This plate joins a quadcopter's four arms from below, carries two accessory rails and shares out the battery's current: 60 A at up to 16.8 V. Measure from the craft's centre; the arms lie at 45 degrees to its long axis. On each arm, two M2.5 screws pass through at 64.6 mm out and 10 mm to either side. Locating pips of 2 mm enter at 61 mm out, 7.6 mm to either side, and at 60 mm on the arm's line. A leg's step begins at 70.8 mm. Each arm's speed controller draws up to 15 A through two leads, soldered on top at 51 mm out and 4.5 mm to either side; two pairs of accessory leads are soldered on below. The rails run lengthwise, 30 mm to each side, on hangers at 24.3 mm toward the battery-lead end and 65.5 mm the other way. Each hanger has M2.5 threads 7 mm either side of the rail's line and a 3.5 mm sleeve between them for a grub screw set from above. An arm pulls with 139 N in the plate's plane. Yearly need: 20,000.

The plate has to be both structure and conductor, so I make it as a circuit board: 1.6 mm FR4 with heavy copper on both sides, drilled, plated and routed. That saves a separate distribution board. The solid is the bare board; beside it, the program draws the pads and the copper-free areas for the board's artwork. The copper that joins each pole's pads to the battery's is still to be drawn. Each speed controller has a pair of 5.5 mm pads on top, and accessories have two pairs below. Steel screws and brass sleeves press on both faces, and solder mask alone won't keep them off a live pole; a screw that touched both poles would short the battery. So their holes are unplated, and both faces are free of copper in a 7 mm circle round each arm screw and in a slot of the same width round the three holes of each hanger place; that leaves 1 mm round a 4.5 mm screw head. The corners are cut off across each arm and end just short of the leg's step. Screw holes are 2.9 mm and pip holes 2.2 mm, so the pips locate and the screws only clamp.

Each rail line has four hanger places, two of them spare. The middle hole of each group is 4 mm: it takes the hanger's sleeve as a pilot and lets a key through. A 58 mm wide tab extends at each end. The shorter one, to 95.5 mm, has four plated slots for the battery lead, two for each pole, so that thick wire is soldered through the board and not just onto its surface. Long slots run through the middle and the longer tab.

The model, in build123d:

```python
"""Lower plate. From the craft's centre, x (u) runs toward the battery-lead end and y (w) across the craft. The underside is at z = 0."""

from build123d import *

HEADING = -45  # of u, from the first arm
ARM_ANGLES = (0, 270, 90, 180)  # from the first arm
PLATE_T = 1.6
SCREW_HOLE = 2.9
POST_SCREWS = ((64.6, 10), (64.6, -10))
PIP_HOLE = 2.2
POST_PIPS, LEG_PIP = ((61, 7.6), (61, -7.6)), (60, 0)
BOARD_HALF, BOARD_CORNER_U, EAR_HALF, EAR_U, SHOULDER_U = 60, 40, 41.5, 57.8, 71
TAB_HALF, SHORT_TAB_U, LONG_TAB_U, SHORT_TAB_R, BOARD_R = 29, 95.5, -102, 5, 2
BOARD_WINDOW_U, BOARD_WINDOW, WINDOW_R = 46.4, (12.6, 20.6), 3
BOARD_SLOTS = (  # from u, to u, at w, width
    (-19.3, 19.3, 0, 3.2), (-14.4, 14.4, 9, 3.2), (-14.4, 14.4, -9, 3.2),
    (-97.6, -60, 0, 3.2), (-97.6, -57, 17.2, 4), (-97.6, -57, -17.2, 4))
SIDE_HOLE_W, SIDE_HOLE_D = 45, 12.5
HANGER_PLACES_U, HANGER_SCREW_PITCH, GRUB_HOLE = (65.5, 24.3, -24.3, -65.5), 14, 4
BATTERY_PADS = (  # pole, centre, pad along u and w, plated slot along u and w
    ("+", (80.5, -9), (6, 12), (4, 5)), ("+", (73.5, -9), (6, 12), (4, 5)),
    ("-", (79.5, 9.3), (7.5, 7.5), (4.5, 2)), ("-", (73.3, 9.3), (4, 16), (2, 7)))
ESC_PAD_D, ESC_PAD_AT, ESC_PAD_PITCH = 5.5, 51, 9  # for the speed controllers; the plus pad of a pair is nearer to the long axis
SPARE_PAD, SPARE_PADS = (6, 10), ((-15, -45.7), (12, -45.7))  # for accessories: plus, minus
ROUND_SPARE_PADS = ((-6.3, -39.2), (3.3, -39.2))  # a second pair for them, of the controllers' size
COPPER_FREE_W = 7  # round the holes for screws and sleeves
RAIL_PITCH = 60


def turned(point, angle):
    """A point of a plane, turned about the origin."""
    p = Vector(*point).rotate(Axis.Z, angle)
    return p.X, p.Y


def both_sides(half):
    """The corners of a shape that is symmetric about x, counter-clockwise, from those of one side in rising x."""
    return [(x, -y) for x, y in half] + [(x, y) for x, y in reversed(half)]


def round_the_arms(points):
    """Points given along and across one arm, at all four arms, in the plates' axes."""
    return [turned(p, angle - HEADING) for angle in ARM_ANGLES for p in points]


def hanger_screws(places):
    return [(u, side * (RAIL_PITCH + way * HANGER_SCREW_PITCH) / 2) for u in places for side in (-1, 1) for way in (-1, 1)]


def on_rails(places):
    return [(u, side * RAIL_PITCH / 2) for u in places for side in (-1, 1)]


PIP_HOLES = round_the_arms([*POST_PIPS, LEG_PIP])


def lower_plate_outline():
    """The routed outline and openings."""
    middle = [(SHOULDER_U, TAB_HALF), (SHOULDER_U, EAR_HALF), (EAR_U, EAR_HALF), (BOARD_CORNER_U, BOARD_HALF)]
    with BuildSketch() as plate:
        Polygon(*both_sides([(LONG_TAB_U, TAB_HALF), *[(-u, w) for u, w in middle], *reversed(middle), (SHORT_TAB_U, TAB_HALF)]), align=None)
        corners = plate.vertices().sort_by(Axis.X)
        fillet(corners[:-2], BOARD_R)
        fillet(plate.vertices().group_by(Axis.X)[-1], SHORT_TAB_R)
        with GridLocations(2 * BOARD_WINDOW_U, 0, 2, 1):
            RectangleRounded(*BOARD_WINDOW, WINDOW_R, mode=Mode.SUBTRACT)
        for start, end, w, width in BOARD_SLOTS:
            with Locations(((start + end) / 2, w)):
                SlotOverall(end - start, width, mode=Mode.SUBTRACT)
        with Locations((0, SIDE_HOLE_W)):
            Circle(SIDE_HOLE_D / 2, mode=Mode.SUBTRACT)
    return plate.sketch


with BuildPart() as plate:
    extrude(lower_plate_outline(), amount=PLATE_T, dir=(0, 0, 1))
    with Locations(*round_the_arms(POST_SCREWS), *hanger_screws(HANGER_PLACES_U)):
        Hole(SCREW_HOLE / 2)
    with Locations(*on_rails(HANGER_PLACES_U)):
        Hole(GRUB_HOLE / 2)
    with Locations(*PIP_HOLES):
        Hole(PIP_HOLE / 2)
    with BuildSketch():
        for _, centre, _, (along, across) in BATTERY_PADS:
            with Locations(centre):
                SlotOverall(max(along, across), min(along, across), rotation=90 * (across > along))
    extrude(amount=PLATE_T, mode=Mode.SUBTRACT)

# Pads and copper-free areas for the board's artwork, which is no part of the solid; the copper between the pads is still to be drawn. Of the openings above, only the battery's slots are plated
with BuildSketch() as copper_free:  # on both faces
    with Locations(*round_the_arms(POST_SCREWS)):
        Circle(COPPER_FREE_W / 2)
    with Locations(*on_rails(HANGER_PLACES_U)):
        SlotOverall(HANGER_SCREW_PITCH + COPPER_FREE_W, COPPER_FREE_W, rotation=90)
with BuildSketch() as battery_pads:  # on both faces
    for _, centre, pad, _ in BATTERY_PADS:
        with Locations(centre):
            Rectangle(*pad)
with BuildSketch(Plane.XY.offset(PLATE_T)) as top_pads:
    with Locations(*round_the_arms([(ESC_PAD_AT, way * ESC_PAD_PITCH / 2) for way in (-1, 1)])):
        Circle(ESC_PAD_D / 2)
with BuildSketch() as underside_pads:
    with Locations(*SPARE_PADS):
        Rectangle(*SPARE_PAD)
    with Locations(*ROUND_SPARE_PADS):
        Circle(ESC_PAD_D / 2)

result = plate.part
```
